This is the outer forearm shell of a prosthetic hand. It joins the wrist to the liner that holds the stump, and its shape changes with each wearer.

Origin at the wrist end, x toward the elbow, z to the palm side. The wrist unit is a steel cylinder, 46 mm across and 21 mm long, starting at x = 0 and fixed for good. The liner's closed end is a dome that starts at x = 92. At x = 185 the liner measures 86 × 102 mm. It is held by M3 countersunk screws from both sides at x = 189, must come out for service, and may not rock.

A charging jack with an M8 thread goes through the underside at x = 28. The elbow must bend freely.

Worst load: a 20 kg bag, 95 mm in front of the wrist end, with the forearm level. Worn daily and seen by others. 100 a year.

Each shell differs, so it is printed in PA12, which needs no tool, and painted for looks.

The wall is 2.5 mm. Just behind the wrist, 200 N × 115 mm = 23 N m on a tube about 56 mm across gives only 4 MPa. The first 17 mm are solid round a 46.2 mm bore, to give the wrist unit a long glued seat.

Two screws alone would let the liner rock about their line. So two ribs, 6 mm wide, stand above and below the dome at x = 105 to 111 and fit it with 0.1 mm of play. The bag presses on one of them with 200 × (95 + 189) / 81 = 700 N, which the screws would otherwise have to resist as a twist. The liner still slides out in a straight line, which rises 9° toward the palm side so that its belly clears the shell's lower rim.

The screws sit in thickened, countersunk seats, and the jack in a flat boss with an 8.3 mm hole. The elbow end is cut back in a rounded brim, low in the crook of the arm.

The model, in CadQuery:

```python
"""Socket."""

import math
import cadquery as cq

X, Y, Z = cq.Vector(1, 0, 0), cq.Vector(0, 1, 0), cq.Vector(0, 0, 1)
UNIT_D = 46
UNIT_LENGTH = 21
SOCKET_WALL = 2.5
SOCKET_ROWS = [(0, -27, 26, -27, 26, 2), (20, -30, 26, -31.5, 26, 2), (55, -40, 24, -39, 24, 2), (105, -57, 22, -53, 23, 2.1),
               (150, -68, 21, -57, 31, 2.2, -12), (185, -73, 20, -53, 56, 2.3, 2), (215, -75.5, 21, -51, 64, 2.4, 5)]
LINER_ROWS = [(92, -44, 8, -42, 17, 2), (124, -49, 10, -49, 21, 2.1), (150, -60, 14.5, -52.5, 27.5, 2.2, -10),
              (185, -69.5, 16.5, -49.5, 52, 2.3, 2), (215, -70.5, 16.5, -46.5, 60, 2.4, 5)]
BRIM = [(112, 90), (118, 21), (146, 22), (176, 34), (187, 14), (201, 0), (206, -14), (190, -36), (150, -90), (230, -90), (230, 90)]  # cut away, seen from the side
BRIM_R = 8
BRIM_ROLL = 20
LINER_DOME = 20
EPICONDYLE = 189
SEAM_AT, SEAM_W, SEAM_DEPTH = 8, 0.8, 0.4
SEAT_LENGTH = 17
SADDLE_X, SADDLE_ZS, SADDLE_PLAY = (105, 111), [(-60, -37), (12, 30)], 0.1  # two ribs seat the liner's dome, so that the shell can't rock on its two screws
JACK = cq.Vector(28, -3, -33.3)
JACK_WAY = cq.Vector(math.sin(math.radians(12)), 0, math.cos(math.radians(12)))
JACK_BOSS = (3.9, 17)


def section(x, y0, y1, z0, z1, n, mid):
    """The outline across X at x, widest at height mid. n: 2 is an ellipse, 6 nearly square."""
    y, half, edges = (y0 + y1) / 2, (y1 - y0) / 2, []
    for high in (z1 - mid, z0 - mid):
        turns = [k * math.pi / 400 for k in range(401)]
        rise = [abs(math.sin(t)) ** (2 / n) if 0 < k < 400 else 0 for k, t in enumerate(turns)]
        fine = [(y + half * math.copysign(abs(math.cos(t)) ** (2 / n), math.cos(t)), mid + high * r) for t, r in zip(turns, rise)]
        run = [0]
        for a, b in zip(fine, fine[1:]):
            run.append(run[-1] + math.dist(a, b))
        points = [fine[0]]
        for k in range(1, 12):
            s = run[-1] * k / 12
            i = sum(r <= s for r in run) - 1
            f = (s - run[i]) / (run[i + 1] - run[i])
            points.append([a + (b - a) * f for a, b in zip(fine[i], fine[i + 1])])
        points.append(fine[-1])
        ways = [Z * math.copysign(run[-1] / 12, way * high) for way in (1, -1)]
        edges.append(cq.Edge.makeSpline([cq.Vector(x, *p) for p in points], ways, parameters=list(range(13)), scale=False))
    return cq.Wire.assembleEdges(edges)


def domed(row, depth):
    """Rows that close an end over depth."""
    x, y0, y1, z0, z1, n, mid = row
    y = (y0 + y1) / 2
    return [(x + depth * (1 - math.sqrt(1 - f * f)), y + (y0 - y) * f, y + (y1 - y) * f, mid + (z0 - mid) * f, mid + (z1 - mid) * f, n, mid)
            for f in (0.12, 0.2, 0.3, 0.4, 0.5, 0.6, 0.7, 0.8, 0.87, 0.93, 0.97, 0.99, 1)]


def even(rows, count):
    """Rows at even steps, on curves that pass through the given ones and never overshoot them."""
    steps = [math.hypot(b[0] - a[0], max(abs(v - u) for u, v in zip(a[1:5], b[1:5]))) for a, b in zip(rows, rows[1:])]
    rates = [[(v - u) / h for u, v in zip(a, b)] for a, b, h in zip(rows, rows[1:], steps)]
    slopes = [rates[0], *([2 * p * q / (p + q) if p * q > 0 else 0 for p, q in zip(a, b)] for a, b in zip(rates, rates[1:])), rates[-1]]
    out = []
    for i in range(count):
        s, k = i * sum(steps) / (count - 1), 0
        while k < len(steps) - 1 and s > steps[k]:
            s, k = s - steps[k], k + 1
        t, h = s / steps[k], steps[k]
        out.append([(1 + 2 * t) * (1 - t) ** 2 * a + t * (1 - t) ** 2 * h * p + t * t * (3 - 2 * t) * b + t * t * (t - 1) * h * q
                    for a, b, p, q in zip(rows[k], rows[k + 1], slopes[k], slopes[k + 1])])
    return out


def skin(rows, wall=0, start=0):
    """A smooth solid along X through rows (x, y0, y1, z0, z1, n, mid). start: depth of a dome. With wall: the room inside."""
    rows = [(r[0], r[1] + wall, r[2] - wall, r[3] + wall, r[4] - wall, r[5], r[6] if len(r) > 6 else (r[3] + r[4]) / 2) for r in rows]
    first, last = (rows[0][0] + (wall if start else -wall), *rows[0][1:]), (rows[-1][0] + wall, *rows[-1][1:])
    rows = (domed(first, start - wall) if start else [first]) + rows[1:-1] + [last]
    return cq.Workplane(obj=cq.Solid.makeLoft([section(*r) for r in even(rows, 26 if start else 16)]))


def rod(start, way, length, d, d_end=None):
    """A cylinder, or a cone that ends at d_end."""
    if d_end is None:
        return cq.Solid.makeCylinder(d / 2, length, start, way)
    return cq.Solid.makeCone(d / 2, d_end / 2, length, start, way)


def block(xs, ys, zs):
    return cq.Workplane().box(xs[1] - xs[0], ys[1] - ys[0], zs[1] - zs[0], centered=False).translate((xs[0], ys[0], zs[0]))


def screw_hole(at, way, d, depth, sink):
    """A drilled hole with a 90 degree countersink, along way (across X)."""
    return (
        cq.Workplane(cq.Plane(at, X, X.cross(way)))
        .polyline([(0, 0), (sink / 2, 0), (d / 2, (sink - d) / 2), (d / 2, depth), (0, depth + 0.3 * d)])
        .close()
        .revolve(360, (0, 0), (0, 1))
    )


def brim():
    """What is cut away for the bend of the elbow."""
    side = (
        cq.Sketch()
        .polygon([*BRIM, BRIM[0]])
        .vertices(cq.selectors.BoxSelector((0, -60, -1), (300, 50, 1)))
        .fillet(BRIM_R)
    )
    return cq.Workplane("XZ").placeSketch(side).extrude(110, both=True).rotate((0, -15, 0), (1, -15, 0), -BRIM_ROLL)


EPICONDYLES = [(cq.Vector(EPICONDYLE, SOCKET_ROWS[-2][1] - 2.4, 6), Y), (cq.Vector(EPICONDYLE, SOCKET_ROWS[-2][2] + 0.3, -14), -Y)]  # the liner's screws

saddles = (
    block(SADDLE_X, (-60, 60), SADDLE_ZS[0])
    .union(block(SADDLE_X, (-60, 60), SADDLE_ZS[1]))
    .cut(skin(LINER_ROWS, -SADDLE_PLAY, start=LINER_DOME))
)
room = skin(SOCKET_ROWS, SOCKET_WALL).cut(block((-10, SEAT_LENGTH), (-50, 50), (-50, 50))).cut(saddles)
seam = block((SEAM_AT, SEAM_AT + SEAM_W), (-50, 50), (-50, 50)).cut(skin(SOCKET_ROWS, SEAM_DEPTH))

part = (
    skin(SOCKET_ROWS)
    .cut(room)
    .cut(seam)
    .cut(rod(-X, X, UNIT_LENGTH + 1, UNIT_D + 0.2))
    .cut(brim())
)
for at, way in EPICONDYLES:
    part = part.union(rod(at, way, 3, 9, 16))
part = part.union(rod(JACK, JACK_WAY, *JACK_BOSS))
for at, way in EPICONDYLES:
    part = part.cut(screw_hole(at, way, 3.4, 6, 6.8))
part = part.cut(rod(JACK, JACK_WAY, 5, 8.3))

result = part
```
